Two 6 mm carbon stays lie on top of an aircraft's 20 mm tail boom and carry the tailplane behind its end; a pair of these binders holds them there and keeps the tailplane level. From the boom's axis, the stays' centres are 8.2 mm to each side and 10.15 mm up. The boom has a 1 mm wall and a slot, 3.2 mm wide, along its underside. The binders stand 26 mm apart, and 20 N up or down on the tailplane acts 92 mm behind the rear one. They are glued in place under a fairing, out of the weather. With two in each aircraft, 6,000 are wanted a year.

Taken about the front binder, 20 N × 118 mm / 26 mm puts 91 N on the rear one. The glue between stays and boom helps, but I size the binder to hold it alone.

It is a closed loop of 3 mm plywood round all three tubes. The wall is about 2.8 mm at its narrowest, so two sides give 16.7 mm² and a mean 5.5 MPa. Laser cutting suits this small flat shape, and 0.25 mm of play in the openings leaves room for glue.

A 3 mm wide key points up into the boom's slot. It reaches past the whole 1 mm wall, so the slot, not the assembler's eye, sets the tailplane's angle. Between boom and stay the wood would run out to a feather edge, so a 2.4 mm radius cut removes it on each side.

CAD program (CadQuery, mm):

```python
"""Tail former. Binds both stays to the boom; its key in the boom's slot sets the tailplane level."""

import math
import cadquery as cq

THRUST_Z = 290
GLUE = 0.1  # room for glue round a bonded piece
PLY, CUT_PLAY = 3, 0.25  # play of a tube in a laser-cut hole
BOOM_D = 20
BOOM_KEY = 3
STAY_D = 6
STAY_X = 8.2
STAY_Z = THRUST_Z + math.sqrt(((BOOM_D + STAY_D + GLUE) / 2) ** 2 - STAY_X**2)
TAIL_FORMER_WEB = 2.9

high = STAY_Z - THRUST_Z
stay_web_d = STAY_D + 2 * TAIL_FORMER_WEB
stay_hole_d = STAY_D + CUT_PLAY
reach = BOOM_D / 2 / math.hypot(STAY_X, high)

former = (
    cq.Workplane("XY")
    .circle(BOOM_D / 2 + TAIL_FORMER_WEB)
    .extrude(PLY)
    .pushPoints([(0, high)])
    .slot2D(2 * STAY_X + stay_web_d, stay_web_d)
    .extrude(PLY)
    .pushPoints([(0, high)])
    .slot2D(2 * STAY_X + stay_hole_d, stay_hole_d)
    .cutBlind(PLY)
    .pushPoints([(0, 0)])
    .circle((BOOM_D + CUT_PLAY) / 2)
    .cutBlind(PLY)
    .pushPoints([(way * STAY_X * reach, high * reach) for way in (1, -1)])
    .circle(2.4)  # takes off the feather edge between boom and stay
    .cutBlind(PLY)
    .pushPoints([(0, -BOOM_D / 2)])
    .rect(BOOM_KEY, 3)
    .extrude(PLY)
)

result = former
```
